A rover carries its ultrasonic sensors in a faceted band of 2 mm aluminium sheet, 50 mm high, across its front. This part is the base of that housing and ties it to the body.

Datum: x forward from mid-wheelbase, y from the centre line, z above the ground, in mm.

- The band's lower edge is at z = 221. Its inside is at y = ±133 back from x = 172, and from there it runs in six facets to x = 248 at the centre.
- The body's side walls end at z = 221 below the band. Their inner faces are at y = ±133, with screw holes at x = 146, z = 211.
- A circuit board, underside at z = 229, has holes at (144, ±34), (182, ±34) and (182, ±74), and a trimmer at (155, 24) that is set from below.
- Two deck posts stand at (160, ±96), each pressing down with up to 60 N.
- The nose cover below hangs from M4 threads at (226, ±45).
- Leads pass down behind x = 136.
- Yearly need: 200.

One plate can close the band, carry the board and posts, and join the housing to the body. I cut it from 2 mm 5052, like the band, so the two weld together and are powder coated as one.

The outline follows the inside of the band and stops at x = 136, which leaves the way down for the leads. At each side a tab, 19 mm long, folds down to z = 203. Its outer face is at y = 132.8, so it nests inside the body's wall with 0.2 mm to spare. A clinched nut in each tab takes a screw from outside. Reliefs beside the tabs let them fold without dragging the plate.

Two more clinch holes at (226, ±45) give the nose its threads, since 2 mm sheet is too thin to tap well for M4. Six 4.2 mm holes take the board's standoffs, two of 4.8 mm the post screws, and a 6 mm hole lets a screwdriver reach the trimmer.

The part in FreeCAD (millimetres):

```python
"""Sonar floor."""

import math
import FreeCAD as App
import Part
from FreeCAD import Vector

SHEET = 2
BEND_R = 2
NEST_GAP = 0.2  # between a flange and the wall that it is screwed to
M4_CLEAR = 4.8
CLINCH_HOLE = 5.4
STANDOFF_HOLE = 4.2
TUB_HALF = 135
BAND_Z = 221
INNER_HALF = TUB_HALF - SHEET - NEST_GAP
BROW_SCREW = (226, 45)
TAB_SCREW = (146, 211)
FACET_ANGLES = (50, 30, 10)
FACET_L = TUB_HALF / sum(math.cos(math.radians(a)) for a in FACET_ANGLES)
SONAR_CORNER = 172
SHELF_START, TAB_END, TAB_Z, POST_AT = 136, 155, 203, (160, 96)  # back edge of the plate, front and lower ends of the tabs, deck post
SONAR_BOARD = (48, 158, [(x, s * y) for x, y in ((-19, 34), (19, 34), (19, 74)) for s in (-1, 1)], (163, 0, BAND_Z + 8))
SONAR_GAIN = (-8, 24)


def both(x, y):
    return [(x, -y), (x, y)]


def inset(points, t):
    """The line that runs t to the left of an open polyline."""
    ways = [(Vector(*b, 0) - Vector(*a, 0)).normalize() for a, b in zip(points, points[1:])]
    lefts = [Vector(-w.y, w.x, 0) for w in ways]
    shifted = [Vector(*p, 0) + (m + n) * (t / (1 + m.dot(n))) for p, m, n in zip(points, lefts[:1] + lefts, lefts + lefts[-1:])]
    return [(p.x, p.y) for p in shifted]


def folded(y, z, root, t=SHEET, r=BEND_R):
    """Section of a sheet that rises from z on the outside y and is bent inwards to root, under the top of the plate."""
    cy, cz = y - t - r, BAND_Z - r  # centre of the bend

    def at(py, pz):
        return Vector(SHELF_START, py, pz)

    def bend(radius):
        k = radius * math.sqrt(0.5)
        return Part.Arc(at(cy + radius, cz), at(cy + k, cz + k), at(cy, cz + radius)).toShape()

    return Part.Face(Part.Wire([
        Part.makeLine(at(y, z), at(y, cz)),
        bend(r + t),
        Part.makeLine(at(cy, BAND_Z + t), at(root, BAND_Z + t)),
        Part.makeLine(at(root, BAND_Z + t), at(root, BAND_Z)),
        Part.makeLine(at(root, BAND_Z), at(cy, BAND_Z)),
        bend(r),
        Part.makeLine(at(y - t, cz), at(y - t, z)),
        Part.makeLine(at(y - t, z), at(y, z)),
    ]))


def board_holes(board):
    return [(board[3][0] + x, y) for x, y in board[2]]


def band_line(start, corner):
    """Outside of a faceted band in plan, from its right end round to its left."""
    right = [(start, -TUB_HALF), (corner, -TUB_HALF)]
    for a in map(math.radians, FACET_ANGLES):
        right.append((right[-1][0] + FACET_L * math.sin(a), right[-1][1] + FACET_L * math.cos(a)))
    return right + [(x, -y) for x, y in right[-2::-1]]


corner = SONAR_CORNER
holes = [(board_holes(SONAR_BOARD), STANDOFF_HOLE), (both(*BROW_SCREW), CLINCH_HOLE),
         ([(SONAR_BOARD[3][0] + SONAR_GAIN[0], SONAR_GAIN[1])], 6)]

root = INNER_HALF - BEND_R - SHEET - 2

plan = [Vector(x, y, BAND_Z) for x, y in inset(band_line(SHELF_START, corner), SHEET)]
floor = Part.Face(Part.makePolygon(plan + plan[:1])).extrude(Vector(0, 0, SHEET))
corners = [e for e in floor.Edges if e.BoundBox.ZLength > SHEET / 2 and e.CenterOfMass.x > TAB_END]
floor = floor.makeFillet(BEND_R + 0.5, corners)

cuts = [Part.makeBox(40, 20, SHEET + 2, Vector(x - 40, y - 10, BAND_Z - 1))
        for x, y in both(TAB_END + SHEET, root + 10)]  # bend reliefs
for centres, d in holes + [(both(*POST_AT), M4_CLEAR)]:
    for x, y in centres:
        cuts.append(Part.makeCylinder(d / 2, SHEET + 2, Vector(x, y, BAND_Z - 1)))
floor = floor.cut(cuts)

tab = folded(INNER_HALF, TAB_Z, root).extrude(Vector(TAB_END - SHELF_START, 0, 0))
floor = floor.multiFuse([tab, tab.mirror(Vector(0, 0, 0), Vector(0, 1, 0))]).removeSplitter()
floor = floor.cut(Part.makeCylinder(CLINCH_HOLE / 2, 2 * TUB_HALF, Vector(TAB_SCREW[0], -TUB_HALF, TAB_SCREW[1]), Vector(0, 1, 0)))

result = floor
Part.show(result)
```
